The wearer of an artificial arm opens this lid with one hand and no tool to change the battery; it closes an opening of 66 x 24.4 mm, rests on ribs, and must continue the forearm's curved skin about 3 mm above them. Lengths run from the charging end, heights from the middle and depths inward from the ribs: the end wall there has two windows 4.4 mm wide at heights of ±9.6 and depths of 7.7 to 10.9, and the far wall has one 15.2 mm wide at depths of 0.4 to 3.0, with a fingernail recess outside it. A charging socket with a 7 mm nose sits at 5.5 mm, with M2 threads at ±7, and the pack lies from 13 to 62 mm, 1.4 mm deep, under two foam pads 16 x 10 x 2.5 that must press on it; 200 a year.

Hooks, a spring latch and a curved face in one piece suit sintered PA12, which needs no mould at this number.

The plate is 65.6 x 24 mm, leaving 0.2 mm all round, and its outside is cut to the forearm's skin. Two hooks, 4 mm wide and 1.6 mm thick, catch the windows at the charging end with 0.8 mm barbs.

The latch has only 4 mm beyond the pack, so its spring is folded into a U. Two legs 1.2 mm thick run down beside the pack, 1.2 mm apart. That gap lets the 0.8 mm barb draw back. The barb is square, so pulling on the lid does not open it; a nail under the tab's lip does.

Recesses 0.4 mm deep locate the foam pads, which then press 0.7 mm into the pack's space. A 7.4 mm hole and two countersunk holes hold the charging socket flush.

The model, in FreeCAD:

```python
"""Battery cover, drawn in its place in the forearm.

The opening's charging end is at x = -118.5, its middle height at z = 0, and the ribs at y = -27.4, with +y inward.
"""

import math
import FreeCAD as App
import Part
from FreeCAD import Vector

BACK = Vector(0, 1, 0)
FRONT = Vector(0, -1, 0)
SIDES = (1, -1)
CLEARANCE = {2: 2.4, 2.5: 2.9, 3: 3.4}
COUNTERSUNK = 2.24  # head of an ISO 10642 screw, in diameters
PRINT_GAP = 0.2


def polar(radius, angle, centre=(0, 0)):
    return centre[0] + radius * math.cos(math.radians(angle)), centre[1] + radius * math.sin(math.radians(angle))


SHELL_ROWS = [(-259, 22.5, 22.5, 22.5, 2, 2), (-234, 22.5, 22.7, 22.6, 2, 2), (-209, 22.7, 23.4, 23, 2, 2),
              (-184, 23.8, 25.5, 24.8, 2.1, 2), (-159, 26.2, 29.3, 28, 2.3, 2.1), (-134, 29, 32, 30.8, 2.7, 2.1),
              (-109, 30.3, 33, 32.2, 3, 2.1), (-84, 30.6, 33, 32.2, 3.1, 2.2), (-59, 30.7, 32.8, 31.4, 3.1, 2.2),
              (-34, 31, 32.4, 30, 3, 2.3), (-10, 31, 31, 28.2, 2.3, 2.3)]
BAY_X = (-118.5, -52.5)
BAY_H = 24.4
COVER_BACK = -27.4
TAB_GAP_X = -58.5
TAB_GAP = (1.4, 20)
TAB_W = 14
JACK_X, JACK_FACE, JACK_NOSE, JACK_SCREW_Z = -113, -30.2, 7, 7  # the jack lies flush with the cover
HOOK_T, HOOK_W, HOOK_Z, HOOK_END, HOOK_Y, BARB = 1.6, 4, 9.6, -17, -19.6, 0.8
LATCH_T, LATCH_BEND, LATCH_Y, LATCH_BRIDGE, TAB_BACK = 1.2, -16.4, -26.9, (-28, -26.2), -28.6
FOAM, FOAM_XS, FOAM_SEAT = (10, 2.5, 16), (-98, -68), COVER_BACK - 0.4


def drilled(at, along, d, depth, mouth):
    """A drilled hole with its countersink, to be cut from the piece."""
    sink = Part.makeCone(mouth / 2, d / 2, (mouth - d) / 2, at, along)
    return sink.fuse(Part.makeCylinder(d / 2, depth, at, along))


def slab(xs, ys, zs):
    """A block between two values of each coordinate."""
    return Part.makeBox(xs[1] - xs[0], ys[1] - ys[0], zs[1] - zs[0], Vector(xs[0], ys[0], zs[0]))


def prism(points, z, height):
    """A polygon in x and y, extruded to height with its middle at z."""
    corners = [Vector(x, y, z - height / 2) for x, y in points]
    return Part.Face(Part.makePolygon(corners + corners[:1])).extrude(Vector(0, 0, height))


def oval(x, front, back, high, full_front, full_back, count=24):
    """A section between ellipse (2) and rectangle, reaching front to -y, back to +y and high both ways."""
    points = []
    for k in range(count):
        c, s = polar(1, 360 * k / count - 80)
        wide, n = (back, full_back) if c > 0 else (front, full_front)
        r = (abs(c) ** n + abs(s) ** n) ** (-1 / n)
        points.append(Vector(x, r * c * wide, r * s * high))
    curve = Part.BSplineCurve()
    curve.interpolate(Points=points, PeriodicFlag=True, Parameters=[float(k) for k in range(count + 1)])
    return Part.Wire([curve.toShape()])


def skin():
    """The forearm's body."""
    return Part.makeLoft([oval(*row) for row in SHELL_ROWS], True, False, False, 8)


def through_front(xs, high, radius, y, to=-40):
    """A rounded rectangle, as seen from the front, running from y out to the front."""
    block = slab(xs, (to, y), (-high / 2, high / 2))
    corners = [e for e in block.Edges if abs(e.CenterOfMass.y - (y + to) / 2) < 1e-3]
    return block.makeFillet(radius, corners)


def grown(xs, by):
    return xs[0] - by, xs[1] + by


(hooked, latched), gap, outside = grown(BAY_X, -PRINT_GAP), grown((TAB_GAP_X, TAB_GAP_X), TAB_GAP[0] / 2), -40
free_leg, fast_leg, root = latched - LATCH_T, latched - 2 * LATCH_T, gap[0] - 2

cover = through_front((hooked, latched), BAY_H - 2 * PRINT_GAP, 0.5, COVER_BACK)
cover = cover.cut(slab((gap[0], latched), (outside, COVER_BACK), grown((0, 0), TAB_W / 2 + 3 * PRINT_GAP)))
cover = cover.cut(through_front(gap, TAB_GAP[1], 0.5, TAB_BACK))

# a U with a square barb; a nail under the tab's lip draws it back and lifts the cover
latch = prism([(root, LATCH_BRIDGE[0]), (fast_leg, LATCH_BRIDGE[0]), (fast_leg, LATCH_BEND - LATCH_T), (free_leg, LATCH_BEND - LATCH_T), (free_leg, TAB_BACK),
               (gap[1], TAB_BACK), (gap[1], outside), (latched, outside), (latched, TAB_BACK - 1.3), (latched - 0.5, TAB_BACK - 1.2), (latched, TAB_BACK),
               (latched, LATCH_Y), (latched + BARB, LATCH_Y), (latched + BARB, LATCH_Y + 0.5), (latched, LATCH_Y + 2.2), (latched, LATCH_BEND),
               (fast_leg - LATCH_T, LATCH_BEND), (fast_leg - LATCH_T, LATCH_BRIDGE[1]), (root, LATCH_BRIDGE[1])], 0, TAB_W)
outer = [e for e in latch.Edges if abs(e.CenterOfMass.y - LATCH_BEND) < 1e-3 and abs(e.CenterOfMass.z) < 1e-3]
latch = latch.makeFillet(LATCH_T + 0.5, outer)
cover = cover.fuse(latch).removeSplitter()
cover = cover.common(skin())

hooks = [prism([(hooked, COVER_BACK), (hooked, HOOK_Y), (hooked - BARB, HOOK_Y), (hooked - BARB, HOOK_Y + 1), (hooked + 0.3, HOOK_END),
                (hooked + HOOK_T, HOOK_END), (hooked + HOOK_T, COVER_BACK)], up * HOOK_Z, HOOK_W) for up in SIDES]
cover = cover.multiFuse(hooks).removeSplitter()

for x in FOAM_XS:
    cover = cover.cut(slab(grown((x, x), FOAM[0] / 2 + 0.5), (FOAM_SEAT, COVER_BACK), grown((0, 0), FOAM[2] / 2 + 0.5)))
cover = cover.cut(Part.makeCylinder(JACK_NOSE / 2 + PRINT_GAP, 5, Vector(JACK_X, COVER_BACK, 0), FRONT))
for up in SIDES:
    cover = cover.cut(drilled(Vector(JACK_X, JACK_FACE - PRINT_GAP, up * JACK_SCREW_Z), BACK, CLEARANCE[2], 3,
                              mouth=2 * COUNTERSUNK + 4 * PRINT_GAP))

result = cover.removeSplitter()
Part.show(result)
```
